Behind the torch carriage of a cutting gantry, a motor stands under a hood. You are designing the hood's rear wall, which also props the lid.

Use the top of the motor's shelf as z = 0 and the carriage's middle as x = 0. The lid's underside is at z = 166. Shelf and lid each have two clearance holes for M5 at x = ±45, on a line 6 in front of the shelf's rear edge. Side panels close the hood at x = ±68. The motor ends about 115 in front of that edge, and a drag chain passes 7.5 behind it.

The chain's moving end hangs from the lid, so allow 50 N down and 50 N sideways on this wall. Cables of 12, 8 and 4 mm come in from the chain around x = -40, z = 124. Dust should stay out as far as the cables allow. One per machine, 200 a year.

This wall is a post as well as a cover, so bent sheet would need added flanges and nuts at top and bottom. A 12 mm plate of 6061 takes M5 threads straight into its edges, with 3.5 mm of metal on either side. Its outer face then ends flush with the shelf, clear of the chain.

It measures 136 x 166 and fills the opening. The two screws at each end are 90 apart. With the lid pushed sideways by 50 N, the 8.3 N m at the foot becomes about 92 N in a screw.

One 40 mm window passes all three cables with room for their bends. Its top is 22 below the upper edge, and the threaded holes there are drilled 15 deep, which leaves 7 mm between them and the window. The cables fill only 176 of its 1257 mm², and the other 1080 or so would let dust in. So a plug of foam rubber, 42 across and 12 thick, is squeezed into the window. It has a hole for each cable, 1 mm under the cable's size and slit to the rim, so that it goes on after the cables are laid. It ends flush with both faces, clear of the chain. The plate is milled to outline, so top and bottom are parallel, and the edges are tapped in a jig.

The model, in CadQuery:

```python
"""Hood rear plate. It lies on its outer face: y is the brief's z, from the shelf's top, and z runs forward through the plate.

BEAM_LOW, CARRIAGE_TOP and the height in REAR_WINDOW_AT are counted from the floor.
"""

import cadquery as cq

PITCH = {3: 0.5, 4: 0.7, 5: 0.8, 6: 1.0, 8: 1.25, 12: 1.75, 16: 2.0}
TAP_DRILL = {3: 2.5, 4: 3.3, 5: 4.2, 6: 5.0, 8: 6.8, 12: 10.2, 16: 14.0}
PROFILE_H = 160
BEAM_LOW = 1030
BEAM_TOP = BEAM_LOW + PROFILE_H
UPRIGHT_T = 15
DRIVE_BASE = UPRIGHT_T
PINION_FROM = -29
CARRIAGE_HALF = 68
CARRIAGE_TOP = 1404
X_PINION_GAP = 4  # over the beam
SHELF_LOW = BEAM_TOP + X_PINION_GAP - PINION_FROM
REAR_T = 12
REAR_SCREWS = (-45, 45)
REAR_WINDOW_D = 40  # a slit plug of foam rubber, 42 x 12, closes it round the cables
REAR_WINDOW_AT = (-40, 1362)


def tapped(body, face, m, points, depth):
    """Blind tapped holes that start at the points of the selected face."""
    return (
        body.faces(face)
        .workplane(origin=(0, 0, 0))
        .pushPoints(points)
        .cboreHole(TAP_DRILL[m], m, depth, depth + 2.5 * PITCH[m])
    )


REAR_H = CARRIAGE_TOP - SHELF_LOW - DRIVE_BASE


def make_hood_rear_plate():
    plate = (
        cq.Workplane("XY")
        .box(2 * CARRIAGE_HALF, REAR_H, REAR_T, centered=(True, False, False))
        .faces(">Z")
        .workplane(origin=(0, 0, 0))
        .pushPoints([(REAR_WINDOW_AT[0], REAR_H - CARRIAGE_TOP + REAR_WINDOW_AT[1])])
        .hole(REAR_WINDOW_D)
    )
    screws = [(x, REAR_T / 2) for x in REAR_SCREWS]
    plate = tapped(plate, "<Y", 5, screws, 13)
    plate = tapped(plate, ">Y", 5, screws, 13)
    return plate


result = make_hood_rear_plate()
```
